A 3 kg instrument case is carried by a swinging handle, one arm on each side. Your part joins an arm to the case, two per case, 240 a year. The handle should stay where it is put, and stop at both ends of a 134° swing.

Datum: the outer face of the case's side, a 2 mm sheet. Its hole is 12.2 mm round with two flats 10.2 mm apart, and 15 mm of depth is free behind it. The arm is 8 mm thick, has a 10 mm bore in a 32 mm hub, and its inner face runs 7 mm off the case. In that face is a curved groove at 11 mm radius, 3.4 mm wide and 3.5 mm deep, for a 3 × 10 mm dowel in your part. The dowel sits in line with the flats' length. Outside the arm come a wave washer, 0.85 mm high as fitted, and a cap with an M4 countersunk screw. Reckon with 30 N per side when the case is snatched up.

Flange, journal and stud share one axis, so I turn the part from 6061 aluminium.

A 32 mm flange, 7 mm thick, sets the arm's distance and gives its hub a full face to rub on. Above it a 9.96 mm journal runs in the 10 mm bore. It is 8.85 mm long beyond the flange: 8 for the arm and 0.85 for the washer. The cap therefore seats hard on the journal's end while the washer alone sets the friction. An M4 thread, 8 mm deep, takes the cap's screw.

The dowel's hole goes through the flange and is 2.98 mm, a press fit. The 10 mm dowel then stands about 3 mm into the groove.

Behind the flange, a 12 mm neck with flats 10 mm apart keeps the stop from turning in the case. It is 1.8 mm long, shorter than the 2 mm sheet, so that the M8 stud's nut can clamp the sheet and not the neck. The nut alone can't do it: its bearing face is about 11.6 mm across and the sheet's hole 12.2 mm, so it would catch only slivers of sheet at the two flats. So I put a plain M8 washer, 16 mm across and 1.6 mm thick, under it; centred, it laps the hole by at least 1.9 mm all round. Sheet, washer and 6.8 mm nut then take 10.4 mm of the 11 mm behind the flange. With 30 N acting 13 mm out, the stud's 6.2 mm relief sees 32 × 390/(π × 6.2³) = 17 MPa.

The part in build123d (millimetres):

```python
"""Handle pivot. z = 0 lies on the case's side; an M8 stud points into the case."""

from build123d import *

PITCH = {2: 0.4, 2.5: 0.45, 3: 0.5, 4: 0.7, 5: 0.8, 6: 1, 8: 1.25, 12: 1.75}
LEAD_IN = 0.3
RUN = 0.04
PRESS = 0.02                                        # a dowel's hole is reamed this much under
CASE_T = 2
STOP_PIN = 3
PIVOT_D = 32
PIVOT_T = 7
PIVOT_PIN = 10
PIVOT_STOP_R = 11
PIVOT_STUD = (11, 4)                                # its end and its thread's start, behind the case's face; a plain M8 washer goes under the nut
HANDLE_T = 8
WIDE_WAVE_GAP = 0.85                                # for a DIN 137 washer M10 of form A, 0.8 thick when flat; form B is 1 thick and doesn't fit
HIGH = (Align.CENTER, Align.CENTER, Align.MAX)
CUT = Mode.SUBTRACT


def slab(xs, ys, zs, mode=Mode.ADD):
    """A box between two values on each axis."""
    with Locations([(sum(xs) / 2, sum(ys) / 2, sum(zs) / 2)]):
        return Box(*(abs(b - a) for a, b in (xs, ys, zs)), mode=mode)


def drill(d, depth, lead_in=0):
    """A hole down from the current places."""
    Cylinder(d / 2, depth, align=HIGH, mode=CUT)
    if lead_in:
        Cone(d / 2, d / 2 + lead_in, lead_in, align=HIGH, mode=CUT)


def tap(d, depth, pitch=None):
    """A blind thread, with the core hole under it."""
    pitch = pitch or PITCH[d]
    drill(d, depth)
    drill(d - pitch, depth + 2 * pitch)


def contour(*points):
    """Half the section of a turned piece, as (diameter, z); a third number chamfers that corner."""
    with BuildSketch() as sketch:
        Polygon(*[(p[0] / 2, p[1]) for p in points], align=None)
        for d, z, c in (p for p in points if len(p) > 2):
            chamfer(sketch.vertices().sort_by_distance((d / 2, z, 0))[0], c)
    return Plane.XZ * sketch.sketch


top = PIVOT_T + HANDLE_T + WIDE_WAVE_GAP
(stud, relief), neck = PIVOT_STUD, 0.2 - CASE_T
with BuildPart() as pivot:
    revolve(contour((0, -stud), (8, -stud, 0.8), (8, -relief), (6.2, -relief), (6.2, neck), (PIVOT_PIN + 2, neck), (PIVOT_PIN + 2, 0), (PIVOT_D, 0),
                    (PIVOT_D, PIVOT_T, 0.5), (PIVOT_PIN - RUN, PIVOT_T), (PIVOT_PIN - RUN, top, LEAD_IN), (0, top)), Axis.Z)
    for hand in (-1, 1):
        slab((hand * PIVOT_PIN / 2, hand * PIVOT_PIN), (-PIVOT_PIN, PIVOT_PIN), (-CASE_T, 0), CUT)
    with Locations((0, 0, top)):
        tap(4, 8)
    with Locations((0, PIVOT_STOP_R, PIVOT_T)):
        drill(STOP_PIN - PRESS, PIVOT_T)

result = pivot.part
```
